The emergency stop of an outdoor generator set sits in the flat rear panel, where anyone can strike it with a palm while all doors are shut, and this part recesses it so that passing objects don't knock its collar. The switch needs a 22 mm device hole; its head is 40 across, stands 39 above the mounting face, moves in by 5 and is pulled out again with the fingers. The panel is 1.5 thick with a round hole of 112 on the switch's axis, behind it a baffle leaves 73 of radius to one side and the control box's flange 70 above, rain can blow in, and 1,200 sets are built a year.

A palm must reach the head although the collar is sunk. The mounting face therefore lies 28 behind the panel's outer face: the head stands 11 proud, and still 6 when pressed in.

The cup is 100 across inside, which leaves 30 round the head for the fingers that pull it out. The switch sits in a hole of 22.4.

A round cup is spun from 1.5 DC01 sheet over a mandrel. At 1,200 a year that costs far less than a drawing die, and it leaves no seam in the cup itself for rain to enter.

The flange is 136 across, lies flat against the panel's back and is stitch-welded there. It laps the hole's edge by 12 and stays 5 from the baffle, but only 2 from the control box's flange, so the stitches keep off its top. Between them the lap is open to rain: after coating, a bead of sealer closes it all round the hole's edge. Both bends have a radius of 5 on the visible side. The front one ends 55 from the axis, just inside the panel's hole at 56, so no panel edge stands up to hold water in the cup. Powder coating protects the steel. It is the canopy's green, though, since the cup is coated together with the panel, and the ground behind a red emergency stop should be yellow. A disc of weatherproof yellow film, 60 across with a hole of 22.4, is therefore stuck to the cup's floor after coating, and the switch's collar clamps it. It shows 10 wide all round the head and lies well within the floor's flat, which is 90 across. At 0.2 thick it leaves the head's height practically as it is. The bead and the disc are added in assembly and have no shape in the model.

The model, in CadQuery:

```python
"""Button cup. Guards the emergency stop's collar in the rear panel; 22 mm hole."""

import cadquery as cq

SKIN = 1.5
CUP_D = 112  # the panel's hole; sealer closes its edge after coating
CUP_DEPTH = 28
CUP_HOLE = 22.4  # a disc of yellow film, 60 across, lies round it under the switch's collar

r, rim = CUP_D / 2, CUP_DEPTH - SKIN
wall = r - 6
bend = 5

cup = (
    cq.Workplane("XZ")
    # The cup's inside, from its hole to its rim.
    .moveTo(CUP_HOLE / 2, 0)
    .lineTo(wall - bend, 0)
    .tangentArcPoint((wall, bend), relative=False)
    .lineTo(wall, rim - bend)
    .tangentArcPoint((wall + bend, rim), relative=False)
    .lineTo(r + 12, rim)
    # Back along the outside, one skin away.
    .lineTo(r + 12, rim - SKIN)
    .lineTo(wall + bend, rim - SKIN)
    .tangentArcPoint((wall + SKIN, rim - bend), relative=False)
    .lineTo(wall + SKIN, bend)
    .tangentArcPoint((wall - bend, -SKIN), relative=False)
    .lineTo(CUP_HOLE / 2, -SKIN)
    .close()
    .revolve(360, (0, 0, 0), (0, 1, 0))
)

result = cup
```
